Design the dry box of a pool robot: 2.5 m under water, 60 °C inside, 20,000 a year. Datum: floor, midway between the low axles; y rearward, z up.

It holds:
- two gearmotors, 94 mm long, with gearboxes 42 mm square and 36 long, faces at x ±113, axis y 39, z 73.75. The 8 mm shafts leave sideways, each through a 608 bearing and an 8 × 22 × 7 seal; 2.5 N m at peak.
- a board, 100 × 58, centred at (61, 94), underside at z 37, screws 4 mm in from its edges. Under it a 40 × 30 × 8 desiccant.
- a pump motor, 52 mm thick, hanging from the box's lid at (-24, 96) down to z 28.

The lid seats at z 112 on a 3 mm rubber cord. Its spigot enters the box by 2.5 mm, with 0.3 mm of play to the wall, and two ribs under it end 0.3 mm above each gearbox and hook behind it. The chassis has feet at (±100, 27) and (±100, 106), top z 19.3; the front two are 16 mm across and stand 4.3 above the chassis' floor. Tapping screws: 4.2 × 13 for the lid and, from below, the feet; 2.9 × 9.5 for the board. Room at the lid's height: x ±148, y -15 to 145.

At 2.5 m the water presses with 24.5 kPa. Glass-filled PP keeps over half its stiffness at 60 °C, bears pool water and moulds in one piece. The floor spans 114 mm with 3.5 mm of wall; as a clamped plate it sees 0.5 × 0.0245 × 114² / 3.5² = 13 MPa.

The cord lies in a groove 4 wide and 2.3 deep, with 4.2 mm of flange unbroken under it. Sixteen screws stand outside the groove, each tied to the wall by a gusset, so the flange doesn't tip between them.

Bearing and seal share one seat in each side, bored after moulding to 21.9 mm, since a moulded seat would taper. Cradles below and the lid's ribs above take the gearboxes' torque with 0.3 mm of play, so that each motor follows its shaft and doesn't load the bearing. The cradles' free cheeks are too slender to take it alone, so the motors mustn't be run under load with the lid off.

Of the two front collars one is round and one long: they locate the box without fighting the spread of the feet. A fence under the board keeps the desiccant.

The model, in CadQuery:

```python
"""Motor box. The flange runs unbroken under the gasket's groove, and a gusset ties each screw to the wall."""

from math import atan2, cos, radians, sin, tan
import cadquery as cq

DRAFT = 0.6
BLEND, ROOT = 1.5, 0.8  # inside radii: between walls, and at the roots of ribs and bosses
BIG_BOSS = 8.4
SMALL_PILOT = 2.3
SMALL_BOSS = 6
FILLED_PILOT = 3.6  # for the 4.2 mm screw in glass-filled plastic
WHEEL_R, TRACK_T, TREAD = 40.5, 3, 1
TRACK_STRETCH = 1.4  # the wheels push the track out so far, which stretches it by 1.1 percent, to about 33 N
BELT_R = WHEEL_R - TRACK_STRETCH
TRACK_R = BELT_R + TRACK_T + TREAD
AXLE_Z = TRACK_R + TRACK_STRETCH  # the low axles' height above the floor
DRIVE_AXLE = (39, AXLE_Z + 45)
MODULE = 1.5
RING_TEETH = 42
PINION_TEETH = 21
OFFSET = MODULE * (RING_TEETH - PINION_TEETH) / 2
PINION_ANGLES = [206, 0, 270]  # the last is the drive shaft's: it lies straight below the axle of the wheel that it drives
PILOT_D = 16
PILOT_H = 3.3
BOX_HALF, BOX_FRONT, BOX_REAR, BOX_FLOOR, BOX_TOP, BOX_WALL, BOX_FLANGE = 120, 10, 131, 19.3, 112, 3.5, 12
BOX_FEET = [(100, 27), (-100, 27), (100, 106), (-100, 106)]
BOX_R, BOX_SCREW_OUT, BOX_SCREW_X, BOX_SCREW_Y, FLANGE_T = 11.5, 7, (-72, -24, 24, 72), (62, 97), 4.2
GROOVE_W = 4
GROOVE_DEPTH = 2.3
SEAL_D = 22
SEAL_W = 7
SEAT_D = 21.9
DRIVE_SEAT = 119.5
GEARBOX_FACE = 113
GEARBOX_W = 42
GEARBOX_L = 36
CRADLE_PLAY = 0.3
BOARD_AT = (61, 94, 37)
BOARD_L = 100
BOARD_W = 58
BOARD_HOLE_IN = 4
SACHET, SACHET_AT, SACHET_Z = (40, 30, 8), (BOARD_AT[0], BOARD_AT[1] + 4), 28.8  # the desiccant, in a fence under the board
UP, DOWN = (0, 0, 1), (0, 0, -1)
SIDES = (-1, 1)


def slope(height, angle=DRAFT):
    return height * tan(radians(angle))


def polar(radius, angle, centre=(0, 0)):
    return centre[0] + radius * cos(radians(angle)), centre[1] + radius * sin(radians(angle))


def plan(centre, width, length, radius):
    """A level rectangle with round corners, ready to extrude."""
    return cq.Workplane(origin=centre).placeSketch(cq.Sketch().rect(width, length).vertices().fillet(radius))


def posts(points, diameter, height, draft=DRAFT, way=UP):
    """Bosses, or the cores of holes, that narrow along their axes."""
    return cq.Compound.makeCompound([
        cq.Solid.makeCone(diameter / 2, diameter / 2 - slope(height, draft), height, cq.Vector(*p), cq.Vector(*way))
        for p in points])


def boss(diameter, height, draft=DRAFT, root=ROOT):
    """A post with a rounded root, let a little into the face that it stands on."""
    radius = diameter / 2
    toe = radius + 1.2 * root
    section = (
        cq.Sketch()
        .polygon([(0, -0.2), (toe, -0.2), (toe, 0), (radius, 0), (radius - slope(height, draft), height), (0, height), (0, -0.2)])
        .vertices(">>X[-2]")
        .fillet(root)
    )
    return cq.Workplane("XZ").placeSketch(section).revolve(360, (0, 0, 0), (0, 1, 0))


MOTOR_AXLE = polar(OFFSET, PINION_ANGLES[2], DRIVE_AXLE)
BOARD_HOLES = [(a * (BOARD_L / 2 - BOARD_HOLE_IN), b * (BOARD_W / 2 - BOARD_HOLE_IN)) for a in SIDES for b in SIDES]
BOARD_SCREWS = [(BOARD_AT[0] + x, BOARD_AT[1] + y) for x, y in BOARD_HOLES]
GROOVE_FLOOR = BOX_TOP - GROOVE_DEPTH
BOX_CORNER = BOX_HALF - BOX_R
BOX_STATIONS = [  # where a screw stands beside the wall, and which way the wall looks there
    *[((x, y), way) for y, way in ((BOX_FRONT, 270), (BOX_REAR, 90)) for x in BOX_SCREW_X],
    *[((side * BOX_HALF, y), 90 - 90 * side) for side in SIDES for y in BOX_SCREW_Y],
    *[(polar(BOX_R, way - 45 * side * turn, (side * BOX_CORNER, y)), way - 45 * side * turn) for y, way, turn in ((BOX_FRONT + BOX_R, 270, -1), (BOX_REAR - BOX_R, 90, 1)) for side in SIDES]]
BOX_SCREWS = [polar(BOX_SCREW_OUT, way, at) for at, way in BOX_STATIONS]


def box_plan(z, more):
    return plan((0, (BOX_FRONT + BOX_REAR) / 2, z), 2 * (BOX_HALF + more), BOX_REAR - BOX_FRONT + 2 * more, BOX_R + more)


def fence(z, more):
    return plan((*SACHET_AT, z), SACHET[0] + 2 * more, SACHET[1] + 2 * more, 2 + more)


def gusset_plan(inset):
    """The gusset's section, with all its sides drawn in by the inset."""
    back = inset * tan(atan2(2.2, 1.1) / 2)  # how far the ends of the slanting sides move
    half = [(-2 + inset, 3.5 - inset), (-1 - back, 3.5 - inset), (0.1 - back, 1.3 - inset), (BOX_SCREW_OUT - inset, 1.3 - inset)]
    points = half + [(x, -y) for x, y in reversed(half)]
    return cq.Sketch().polygon(points + points[:1]).vertices(">>X[-2]").fillet(ROOT + inset)


floor, flange, (y, z) = BOX_FLOOR + BOX_WALL, GROOVE_FLOOR - FLANGE_T, MOTOR_AXLE
half = GEARBOX_W / 2 + CRADLE_PLAY

gusset = (
    cq.Workplane(origin=(0, 0, flange))
    .placeSketch(gusset_plan(0), gusset_plan(slope(16)).moved(cq.Location((0, 0, -16))))
    .loft(ruled=True)
    .intersect(
        cq.Workplane("XZ")
        .polyline([(-2, flange), (BOX_SCREW_OUT, flange), (BOX_SCREW_OUT - 2.5, flange - 6), (-2, flange - 17)])
        .close()
        .extrude(4, both=True)
    )
    .union(boss(BIG_BOSS, 6, draft=1, root=0.5).rotate((0, 0, 0), (1, 0, 0), 180).translate((BOX_SCREW_OUT, 0, flange)))
)

collar = (
    cq.Workplane(obj=posts([(0, 0, BOX_FLOOR)], PILOT_D + 4.4, PILOT_H, 1, DOWN))
    .cut(posts([(0, 0, BOX_FLOOR - PILOT_H)], PILOT_D + 0.1, PILOT_H, 1))
    .cut(posts([(0, 0, BOX_FLOOR - PILOT_H)], PILOT_D + 1.5, 0.7, 45))
)

# cradles that take the square gearboxes' torque together with the lid's ribs, and let them follow their shafts
cradle_rear = y + half + 4
cradles = (
    cq.Workplane(origin=(0, (BOX_FRONT + cradle_rear) / 2, floor))
    .pushPoints([(side * x, 0) for x in (GEARBOX_FACE - 8, GEARBOX_FACE - GEARBOX_L + 6) for side in SIDES])
    .rect(2.8, cradle_rear - BOX_FRONT)
    .extrude(z + 10 - floor, taper=DRAFT)
    .cut(
        cq.Workplane("YZ", origin=(-BOX_HALF, 0, 0))
        .polyline([(y - half, z - half), (y + half, z - half), (y + half + 0.35, z + 11), (y - half - 0.35, z + 11)])
        .close()
        .extrude(2 * BOX_HALF)
    )
)
room = box_plan(BOX_TOP, -BOX_WALL).extrude(floor - BOX_TOP, taper=0.8).cut(cradles)
cradle_middle = (floor + z + 10) / 2
room = room.edges(
    # the floor's outline, and the corners between the cradles and the front wall
    cq.selectors.BoxSelector((-BOX_HALF, BOX_FRONT, floor - 0.1), (BOX_HALF, BOX_REAR, floor + 0.1))
    + cq.selectors.BoxSelector((-BOX_HALF, BOX_FRONT, cradle_middle - 2), (BOX_HALF, BOX_FRONT + 6, cradle_middle + 2))
).fillet(BLEND)

fence_h = BOARD_AT[2] - 2 - floor
pocket = (
    fence(floor, 2.2)
    .extrude(fence_h, taper=1)
    .cut(fence(floor + fence_h, 0.2 + slope(fence_h, 1)).extrude(-fence_h, taper=1))
    .union(
        cq.Workplane(origin=(*SACHET_AT, floor))
        .rarray(SACHET[0] / 2, 1, 2, 1)
        .rect(2, SACHET[1] + 2)
        .extrude(SACHET_Z - floor, taper=1)
    )
    .union(fence(floor, 3.5).extrude(-1))
)
pocket = pocket.edges(
    cq.selectors.BoxSelector(
        (SACHET_AT[0] - SACHET[0] / 2 - 3, SACHET_AT[1] - SACHET[1] / 2 - 3, floor - 0.1),
        (SACHET_AT[0] + SACHET[0] / 2 + 3, SACHET_AT[1] + SACHET[1] / 2 + 3, floor + 0.1),
        boundingbox=True,
    )
).fillet(ROOT)

box = box_plan(BOX_TOP, 0).extrude(BOX_FLOOR - BOX_TOP, taper=0.8).faces("<Z").edges().fillet(5)
for side in SIDES:
    box = box.union(posts([(side * (BOX_HALF - 2), *MOTOR_AXLE)], SEAL_D + 7, DRIVE_SEAT + 2 * SEAL_W - BOX_HALF + 2, 1, (side, 0, 0)))
left_root, right_root = [
    cq.selectors.BoxSelector(
        (side * (BOX_HALF - 1.5), y - 16, z - 16), (side * (BOX_HALF + 1), y + 16, z + 16), boundingbox=True)
    for side in SIDES]
box = box.edges(left_root + right_root).fillet(1.2)

box = box.union(box_plan(GROOVE_FLOOR, BOX_FLANGE).extrude(-FLANGE_T, taper=2))
box = box.edges(
    cq.selectors.BoxSelector(
        (-BOX_HALF - 1, BOX_FRONT - 1, flange - 0.1), (BOX_HALF + 1, BOX_REAR + 1, flange + 0.1), boundingbox=True)
).fillet(BOX_WALL / 2)
box = box.union(box_plan(GROOVE_FLOOR, GROOVE_W / 2 + 2.2).extrude(GROOVE_DEPTH, taper=2))  # the lid seats on this land and on the pads
box = box.union(posts([(*at, GROOVE_FLOOR) for at in BOX_SCREWS], BIG_BOSS, GROOVE_DEPTH, 2))
for at, way in BOX_STATIONS:
    box = box.union(gusset.rotate((0, 0, 0), (0, 0, 1), way).translate((*at, 0)))

# a round and a long collar take the chassis' front feet
box = box.union(collar.translate((*BOX_FEET[0], 0)))
for side in SIDES:
    beside = cq.Workplane(origin=(BOX_FEET[1][0] + side * 10, BOX_FEET[1][1], BOX_FLOOR)).box(20, 30, 10)
    box = box.union(collar.translate((BOX_FEET[1][0] + side * 0.6, BOX_FEET[1][1], 0)).intersect(beside))
# what is left of the sprue
box = box.union(posts([(0, (BOX_FRONT + BOX_REAR) / 2, BOX_FLOOR)], 5.5, PILOT_H, 1, DOWN))

box = box.cut(room).union(pocket)
for at in BOX_FEET:
    box = box.union(boss(BIG_BOSS + 0.6, 10.5).translate((*at, floor)))
for at in BOARD_SCREWS:
    box = box.union(boss(SMALL_BOSS + 0.4, BOARD_AT[2] - floor).translate((*at, floor)))

groove = (
    box_plan(BOX_TOP, GROOVE_W / 2)
    .extrude(-GROOVE_DEPTH)
    .cut(box_plan(BOX_TOP, -GROOVE_W / 2).extrude(-GROOVE_DEPTH))
    .faces("<Z")
    .edges()
    .fillet(0.6)
)
box = box.cut(groove)

for side in SIDES:
    seat = cq.Solid.makeCylinder(SEAT_D / 2, 2 * SEAL_W, cq.Vector(side * DRIVE_SEAT, *MOTOR_AXLE), cq.Vector(side, 0, 0))
    mouth = [(side * (DRIVE_SEAT + 2 * SEAL_W), *MOTOR_AXLE)]
    box = (
        box.cut(seat)
        .cut(posts(mouth, SEAL_D + 1, 0.6, 45, (-side, 0, 0)))
        .cut(posts(mouth, 17.4, 2 * SEAL_W + 4.5, 1, (-side, 0, 0)))
    )

box = (
    box.cut(posts([(*at, BOX_TOP) for at in BOX_SCREWS], FILLED_PILOT, 11, way=DOWN))
    .cut(posts([(*at, BOX_FLOOR) for at in BOX_FEET], FILLED_PILOT, 11.5))
    .cut(posts([(*at, BOARD_AT[2]) for at in BOARD_SCREWS], SMALL_PILOT + 0.2, BOARD_AT[2] - floor, way=DOWN))
)

result = box
```
